- Props up a small shelf on the side of an underwater vehicle; two shelves carry one thruster.
- Datum: the hull's axis. The hull is a 2 mm aluminium shell of 100 mm radius.
- The shelf is 4 mm aluminium plate, 27 mm wide. It stands straight out from the shell to 140 mm, with its underside level with the axis.
- The thruster's cradle bolts under the shelf from 122 mm outward; stay clear of it.
- The thruster weighs about 0.9 kg in air and hangs 173 mm from the axis. Expect knocks in handling.
- Salt water and sun.
- 160 a year, joined permanently to shell and shelf.

A shelf welded only at its root would bend the thin shell. A diagonal strut below it turns that bending into a push spread lower down. I laser-cut it from 4 mm 5052-H32, which welds well to the shell, and powder coat it with the whole weldment.

The strut runs from the shell, about 12 to 23 mm below the axis, up to the shelf at 113 to 119 mm. That stops 3 mm short of the cradle. Its foot is cut to the hull's radius and flares, for a longer weld on the 2 mm sheet.

The leg is about 4 mm wide. Half the thruster's weight makes roughly 0.33 N·m at the shell; over a 10.5 mm lever that is 31 N, or 2 MPa in the leg. The rest is margin for knocks.

The part in CadQuery (millimetres):

```python
"""Gusset. Its origin lies on the shell's outer face, 100 mm out from the hull's axis and level with it; x points outward and y up."""

import cadquery as cq

HULL_R = 100
PLAY = 0.025  # the foot's radius is this much under the shell's, so that the two meet for the weld
DRIVE_Z = -3
WING = 4
GUSSET_X, GUSSET_Z = 119, -19
CRADLE = 6

top, tip = DRIVE_Z + CRADLE / 2, GUSSET_X - HULL_R
gusset = (
    cq.Workplane("XY")
    .polyline([(-5, GUSSET_Z - 8), (2, GUSSET_Z + 4.5), (tip, top), (tip - 6, top), (-3, GUSSET_Z + 5.5)])  # its foot flares for the weld
    .close()
    .extrude(WING)
    .cut(cq.Workplane("XY").center(-HULL_R, 0).circle(HULL_R - PLAY).extrude(WING))
)

result = gusset
```
